Design the permanent pin on which the lever of a filter wrench turns.

Datum is the outer face of the front ear. Two ears, each 3 mm thick, hold the pin; the rear one's outer face is at 31.9 mm. Between them the lever's two 2 mm sides are centred at 8.85 and 23.05 mm, with loose spacers and a sleeve filling the gaps. All holes are 6.0 mm. The ears are rounded to 7 mm radius about the pin's axis.

The lever brings 2.5 kN, shared by its two sides, and must swing freely after assembly. The pin may stand out up to 4 mm beyond each ear. It works in oil and damp. Quantity: 50,000 a year.

Bending governs. Each side of the lever loads the pin 7.35 mm from the middle of the nearest ear, so 1,250 N makes 9.2 N m. On a 5.8 mm shank this is 480 MPa, too much for soft rivet steel. I use 23MnB4 boron steel, cold headed, with the shank induction hardened and the tail left soft.

The 5.8 mm shank has 0.2 mm of play in the holes. The domed head is 10.4 mm across and 2.2 mm high. The tail is hollow, with a 4 mm bore, and rolls over to a 9.6 mm ring 1.4 mm high. Both lie within the ears' rounded ends.

The hollow runs only 1.5 mm into the shank, inside the rear ear, so the length between the ears is solid. The shank is 0.05 mm longer than the joint, so rolling the tail doesn't clamp the ears. Nickel plating protects it.

CAD program (CadQuery, mm):

```python
"""Pivot rivet."""

import math

import cadquery as cq

rivet_d = 5.8
rivet_float = 0.05
head_d, head_edge, head_h = 10.4, 0.8, 2.2
curl_d, curl_h, bore_d = 9.6, 1.4, 4
bore_depth = 1.5
shoe_t = 3
lever_t = 2
lever_span = 16.2
side_play = 0.15
link_t = 2.5
spacer_l = (lever_span - link_t) / 2 - lever_t - side_play
ear_span = lever_span + 2 * (side_play + spacer_l + shoe_t)
grip = ear_span

r, end = rivet_d / 2, -grip - rivet_float

# domed head: radius and half the arc's angle
dome_h = head_h - head_edge
dome_r = ((head_d / 2) ** 2 + dome_h**2) / (2 * dome_h)
dome_a = math.asin(head_d / 2 / dome_r) / 2

result = (
    cq.Workplane("XZ")
    .moveTo(0, head_h)
    .lineTo(0, end + bore_depth)
    .lineTo(bore_d / 2, end + bore_depth / 2)
    .lineTo(bore_d / 2, end)
    .ellipseArc((curl_d - bore_d) / 4, curl_h, 180, 360)
    .lineTo(r, end)
    .lineTo(r, 0)
    .lineTo(head_d / 2, 0)
    .lineTo(head_d / 2, head_edge)
    .threePointArc(
        (dome_r * math.sin(dome_a), head_h - dome_r * (1 - math.cos(dome_a))),
        (0, head_h),
    )
    .close()
    .revolve(360, (0, 0, 0), (0, 1, 0))
)
```
